Under the nose of a die-cast module, a wire handle and a latch lever lie in open seats and would fall out. This part shuts them in, and goes in last, from the front.
- Datum: y back from the front face, z up from the underside.
- Slot: 8.2 wide with 0.5 degrees of draft a side, z -0.4 to 1.4, open below over the middle 5.2. It has full width and height to y 0.9. Behind that, a tunnel on each side, outside x 3.15, runs back at z -0.4 to 0.75.
- Handle wire: 0.8, axis at y 2.4, z 0.7. Its crank sweeps the middle 6.6, forward to y 1.0.
- Lever stubs: 1.0, axis at y 6.3, z 0.1, reaching x 3.9.
- Both must turn freely.
- It must sit at least 0.2 behind the front face, so that it can be secured there.
- 200,000 a year.

The middle has to stay free for the crank, so the part is a U: a bar across the front and a prong down each tunnel. I cast it in zinc, parted on top of the prongs, and plate it like the rest of the nose, since the bar shows.

The bar is 0.6 deep and 1.65 high. It starts at y 0.3 and comes to rest on the step at y 0.9, which leaves 0.1 to the crank. The 0.3 in front lets the body be staked down before it, with no further fastener.

The prongs are 0.6 thick, so their tops are at z 0.2, 0.1 under the handle's wire. They end at y 5.65, 0.15 ahead of the lever's stubs. Wire and stubs can turn but not leave. The overall width of 7.95 is taken from the drafted slot at the prongs' tips, its narrowest place there.

The model, in CadQuery:

```python
"""Keeper. Slides into the T-slot to its step, and the body is staked before it; its prongs shut in the bail and the rocker's stubs."""

from math import radians, tan
import cadquery as cq

SLIDE_DRAFT = 0.5
PLAY = 0.15  # the whole clearance of a fit
SLOT_W = 8.2
SLOT_Z = -0.4
SLOT_TOP = 1.4
KEEPER_Y = 0.3
KEEPER_BAR = 0.6
CRANK_ROOM = 6.6
PRONG_T = 0.6
PIVOT_Y = 6.3
STUB_D = 1


def slot_edge(y):
    """Half the width of the drafted T-slot."""
    return SLOT_W / 2 - y * tan(radians(SLIDE_DRAFT))


end = PIVOT_Y - STUB_D / 2 - PLAY
side = slot_edge(end) - PLAY / 2
prong_x = (CRANK_ROOM / 2 + side) / 2

bar = cq.Workplane("XY", origin=(0, KEEPER_Y, SLOT_Z)).box(
    2 * side, KEEPER_BAR, SLOT_TOP - SLOT_Z - PLAY, centered=(True, False, False)
)
prongs = (
    cq.Workplane("XY", origin=(0, KEEPER_Y, SLOT_Z))
    .pushPoints([(-prong_x, 0), (prong_x, 0)])
    .box(side - CRANK_ROOM / 2, end - KEEPER_Y, PRONG_T, centered=(True, False, False))
)
keeper = bar.union(prongs)

result = keeper
```
